Design the disc that carries a mower's wheel on its hub, 4,800 a year. It sits on a mild-steel sleeve on the drive shaft. The sleeve has a 38 mm body, then a shoulder and a pilot 32 mm in diameter and 15 mm long. The end of the pilot must also centre the wheel, whose steel disc is 4 mm thick with a 32.5 mm hole.

The wheel has four bolt holes for M10 on an 80 mm circle, and a flat seat up to 113 mm in diameter. Bolts go in from outside. A gearbox stands 34 mm behind the wheel's seat, so no spanner gets in there. The wheel passes 80 N m at its peak and takes knocks of about 1,000 N. It runs in mud and wet grass.

Since nothing can be held behind the wheel, the bolts must screw into the flange itself, and that sets its thickness. In S235 I want a full diameter of M10 thread, so the plate is 10 mm. It also leaves 5 mm of the 15 mm pilot standing out, enough for the wheel's 4 mm disc.

The outside is 108 mm. That stays on the wheel's flat seat and leaves 9 mm of steel beyond each thread. The bore is 32.3 mm, an easy fit on the pilot before welding.

The load is light for this section: 80 N m on four bolts at 40 mm radius is 500 N each. The disc is laser cut, and the four holes are then drilled and tapped, because a cut edge is no base for a thread. After welding to the sleeve it is zinc plated with it.

CAD program (FreeCAD, mm):

```python
"""Hub flange."""

import math

import FreeCAD as App
import Part
from FreeCAD import Vector

HUB_PILOT = 32
HUB_FLANGE_D = 108
HUB_FLANGE_T = 10
WHEEL_PCD = 80


def polar(r, degrees):
    return r * math.cos(math.radians(degrees)), r * math.sin(math.radians(degrees))


WHEEL_BOLTS = [polar(WHEEL_PCD / 2, 45 + 90 * k) for k in range(4)]

flange = Part.makeCylinder(HUB_FLANGE_D / 2, HUB_FLANGE_T)
flange = flange.cut(Part.makeCylinder((HUB_PILOT + 0.3) / 2, HUB_FLANGE_T))
for x, y in WHEEL_BOLTS:
    flange = flange.cut(Part.makeCylinder(10 / 2, HUB_FLANGE_T, Vector(x, y, 0)))  # M10

result = flange
Part.show(result)
```
